Design the screw closure for a polypropylene sample tube, 10 million a year at a throwaway price. All depths are measured down from the tube's flat rim, which is 29.5 mm outside and 28.4 mm inside. The neck carries a right-hand, one-start ridge of 3 mm pitch, 31 mm over the crest, with 45° flanks, from 7.6 to 1.6 mm deep. The mouth narrows at 15° for 1.9 mm to a smooth bore, 27.35 ± 0.08 mm at 4.2 mm deep. A 50 ml mark at 12.8 mm must stay visible, and the top may rise 1.2 mm above the rim. Neighbouring tubes stand 36 mm apart. It must hold 95 kPa (56 N) without leaking, close by gloved hand at 0.7 N m or less, survive 1.2 N m, and bear 121 °C in an autoclave. Only clean, inert surfaces may touch the sample.

Clamping the rim alone gives little margin over 56 N once the plastic creeps, and a liner costs a second piece. The cap therefore seals with its own flared lip, 27.61 mm across and 0.55 mm thick. It squeezes 0.26 mm into the bore, and at least 0.10 mm with both parts within ± 0.08 mm. The thin lip keeps its drag near 0.3 N m, which leaves torque to seat the rim.

Medical polypropylene, injection moulded, takes 121 °C and shrinks with the tube. The thread is shallow and round, with a 30 mm crest and 1.5 turns, so the warm cap strips off a fixed core with about 5% stretch.

A groove in the top folds the wall round the plug, which avoids a thick, slow-cooling block. The trimmed gate lies 2.2 mm below the top ring.

Seventy-two ribs give grip, at 34.2 mm overall. The skirt ends 10.8 mm below the rim, 2 mm above the mark.

The model, in FreeCAD:

```python
"""Cap. The skirt's open end is at z = 0."""

import FreeCAD as App
import Part
from FreeCAD import Vector
from math import copysign, cos, radians, sin, sqrt, tan

HEIGHT = 115
WALL = 1.05
CAP_WALL = 1.2
BORE_DRAFT = 0.5  # in the tube's neck and the cap's skirt
BARREL_TOP_D = 29.3
NECK_Z = 101  # the step at the neck's foot is the 50 ml line
RIM_Z = HEIGHT - CAP_WALL
THREAD_D = 31
CAP_BORE, CAP_CREST_D = 31.3, 30
PITCH, TURNS, CAP_TURNS = 3, 2, 1.5
FLANK, CREST_R, ROOT_R = 45, 0.25, 0.5
THREAD_UNDER_RIM = 1.6
THREAD_Z = RIM_Z - THREAD_UNDER_RIM - TURNS * PITCH
RUNOUT_ARC, RUNOUT_TAPER = 30, 0.9  # each end tapers to a point, so that a tilted cap finds the groove
THREAD_SUNK, THREAD_FOOT = 0.1, 0.07  # the ridge stands on a foot that is rooted in its wall
CREST_W = 2 * CREST_R * tan(radians(90 - FLANK) / 2)  # between the flanks, at the crest's height
RIDGE_STEP = CREST_W + (THREAD_D - CAP_CREST_D) / 2 * tan(radians(FLANK))  # the cap's ridge under the neck's, flanks touching
SEAL_Z = RIM_Z - 4.2  # middle of the land
SQUEEZE = 0.26
LAND_H, SEAL_WALL = 0.3, 0.55
NOSE_H, NOSE_LEAD, NOSE_W, NOSE_R = 0.4, 0.2, 0.3, 0.15
PLUG_D = 27.2  # above the lip, where it is clear of the bore
CAP_D = 33.5
CAP_H = 12
CAP_DRAFT = 1
SHOULDER_R = 2
EDGE_R = 0.3
LIP_H, LIP_TAPER = 0.6, 0.2
SKIRT_LEAD = 0.3
RIBS = 72
RIB_D, RIB_PROUD, RIB_H = 1.0, 0.35, 9.4
GROOVE_D = 25.6
GROOVE_DEPTH = 2.4
GROOVE_DRAFT = 4
DISC_D, DISC_SUNK, DISH = 22.8, 1.1, 1.3
PIP_D, PIP_H = 1.2, 0.2
SEAT_R, PLUG_ROOT_R = 0.7, 0.2
CAP_Z = HEIGHT - CAP_H
PIP_TOP = CAP_H - DISC_SUNK - DISH + PIP_H
SKIRT_BORE = CAP_BORE + 2 * (RIM_Z - CAP_Z - SKIRT_LEAD) * tan(radians(BORE_DRAFT))
SEAL_BORE = BARREL_TOP_D - 2 * WALL + 2 * (SEAL_Z - NECK_Z) * tan(radians(BORE_DRAFT))
LAND_D = SEAL_BORE + SQUEEZE
ORIGIN, UP = Vector(0, 0, 0), Vector(0, 0, 1)


def line(start, end):
    return Part.LineSegment(start, end).toShape()


def arc(start, centre, end):
    """The shorter arc about centre."""
    middle = centre + (start + end - centre * 2).normalize() * (start - centre).Length
    return Part.Arc(start, middle, end).toShape()


def rounded(*corners):
    """The edges of a polyline in the XZ plane, through corners (x, z, radius)."""
    points = [Vector(x, 0, z) for x, z, _ in corners]
    edges, start = [], points[0]
    for i in range(1, len(points) - 1):
        corner, radius = points[i], corners[i][2]
        if radius:
            back = (points[i - 1] - corner).normalize()
            ahead = (points[i + 1] - corner).normalize()
            half = back.getAngle(ahead) / 2
            centre = corner + (back + ahead).normalize() * (radius / sin(half))
            first, last = corner + back * (radius / tan(half)), corner + ahead * (radius / tan(half))
            edges += [line(start, first), arc(first, centre, last)]
            start = last
        else:
            edges.append(line(start, corner))
            start = corner
    return edges + [line(start, points[-1])]


def dished(rim, foot):
    """An arc that rises from the axis to rim and is rounded into the wall from there down to foot.

    Returns its two edges, and the corner where they meet the wall.
    """
    rim, foot = Vector(rim[0], 0, rim[1]), Vector(foot[0], 0, foot[1])
    radius = (rim.x ** 2 + DISH ** 2) / (2 * DISH)
    low = Vector(0, 0, rim.z - DISH)
    middle = low + UP * radius
    down = (foot - rim).normalize()
    inset = rim + Vector(down.z, 0, -down.x) * EDGE_R
    offset = inset - middle
    along = offset.dot(down)
    slide = sqrt(along ** 2 - offset.dot(offset) + (radius + EDGE_R) ** 2) - along
    centre, end = inset + down * slide, rim + down * slide
    touch = middle + (centre - middle) * (radius / (radius + EDGE_R))
    return [arc(low, middle, touch), arc(touch, centre, end)], (end.x, end.z, 0)


def thread(root_d, crest_d, z, turns):
    """A round helical ridge that has its full height from +x at height z on, and tapers into the wall beyond both ends."""
    way, slope = copysign(1, crest_d - root_d), tan(radians(FLANK))
    foot, root = root_d / 2 - way * THREAD_SUNK, way * THREAD_FOOT
    apex = crest_d / 2 - foot + way * CREST_W / 2 / slope
    half = abs(apex - root) * slope
    side = [(0, half + ROOT_R / 2, 0), (root, half + ROOT_R / 2, 0), (root, half, ROOT_R)]
    section = [*side, (apex, 0, CREST_R), *[(x, -y, r) for x, y, r in side[::-1]], side[0]]

    def at(angle, size=1):
        wire = Part.Wire(rounded(*[(size * x, size * y, size * r) for x, y, r in section]))
        return wire.translated(Vector(foot, 0, z + PITCH * angle / 360)).rotated(ORIGIN, UP, angle)

    ridge = []
    for start in range(0, int(360 * turns), 180):
        helix = Part.makeHelix(PITCH, PITCH / 2, foot)
        helix = helix.translated(Vector(0, 0, z + PITCH * start / 360)).rotated(ORIGIN, UP, start)
        ridge.append(helix.makePipeShell([at(start)], True, True))
    for end, run in ((0, -RUNOUT_ARC), (360 * turns, RUNOUT_ARC)):
        ridge.append(Part.makeLoft([at(end + run * share, 1 - RUNOUT_TAPER * share) for share in (0, 0.5, 1)], True))
    return ridge[0].multiFuse(ridge[1:]).removeSplitter()


draft, lean = radians(CAP_DRAFT), tan(radians(GROOVE_DRAFT))
ceiling = RIM_Z - CAP_Z
floor, disc = CAP_H - GROOVE_DEPTH, CAP_H - DISC_SUNK
shoulder = (CAP_D / 2 - (CAP_H - LIP_H) * tan(draft), CAP_H)
groove = [(GROOVE_D / 2, CAP_H), (GROOVE_D / 2 - GROOVE_DEPTH * lean, floor),
          (DISC_D / 2 + (disc - floor) * lean, floor), (DISC_D / 2, disc)]
fold = (groove[2][0] - WALL, floor - WALL)
land = [(LAND_D / 2, SEAL_Z - CAP_Z + way * LAND_H / 2) for way in (-1, 1)]
nose = [(LAND_D / 2 - NOSE_LEAD - back, land[0][1] - NOSE_H) for back in (NOSE_W, 0)]
waist = PLUG_D / 2 - (ceiling - fold[1]) * tan(draft)
seal = [(waist - SEAL_WALL, fold[1], EDGE_R), *[(*point, NOSE_R) for point in nose],
        *[(*point, EDGE_R) for point in land], (waist, fold[1], 0)]
seat = [(PLUG_D / 2, ceiling, PLUG_ROOT_R), (CAP_BORE / 2, ceiling, SEAT_R)]
mouth = [(SKIRT_BORE / 2, SKIRT_LEAD, 0), (SKIRT_BORE / 2 + SKIRT_LEAD, 0, 0)]

# Outside: lip, skirt, top ring, groove, dished disc
dish, dish_end = dished(groove[3], groove[2])
outside = rounded(mouth[1], (CAP_D / 2 - LIP_TAPER, 0, 0), (CAP_D / 2, LIP_H, 0), (*shoulder, SHOULDER_R),
                  *[(*point, EDGE_R) for point in groove[:3]], dish_end)
# Inside: disc, plug with its sealing lip, seat for the rim, bore, lead-in
under, under_end = dished((DISC_D / 2 - WALL, disc - CAP_WALL), fold)
inside = rounded(under_end, (*fold, EDGE_R), *seal, *seat, *mouth)
axis = line(Vector(0, 0, disc - DISH), Vector(0, 0, disc - DISH - CAP_WALL))
wall = Part.Face(Part.Wire([*outside, *dish[::-1], axis, *under, *inside]))
cap = wall.revolve(ORIGIN, UP, 360)

# Thread: screwed home, its upper flank bears on the underside of the neck's ridge
ridge = thread(SKIRT_BORE, CAP_CREST_D, THREAD_Z - CAP_Z - RIDGE_STEP, CAP_TURNS)

# The gate's pip, in the middle of the disc
pip = Part.makeCylinder(PIP_D / 2, 2 * PIP_H, Vector(0, 0, PIP_TOP - 2 * PIP_H))

# Grip ribs, leaning with the skirt and rounded off under the shoulder
# The first is at -x, which puts the seam of its side inside the wall
circle = Part.makeCircle(RIB_D / 2, Vector(-(CAP_D / 2 + RIB_PROUD - RIB_D / 2), 0, LIP_H))
rib = Part.Face(Part.Wire([circle])).extrude(Vector(sin(draft), 0, cos(draft)) * RIB_H)
rib = rib.makeFillet(EDGE_R, [max(rib.Edges, key=lambda e: e.CenterOfMass.z)])
ribs = [rib.rotated(ORIGIN, UP, 360 / RIBS * i) for i in range(RIBS)]

result = cap.multiFuse([ridge, pip, *ribs]).removeSplitter()
Part.show(result)
```
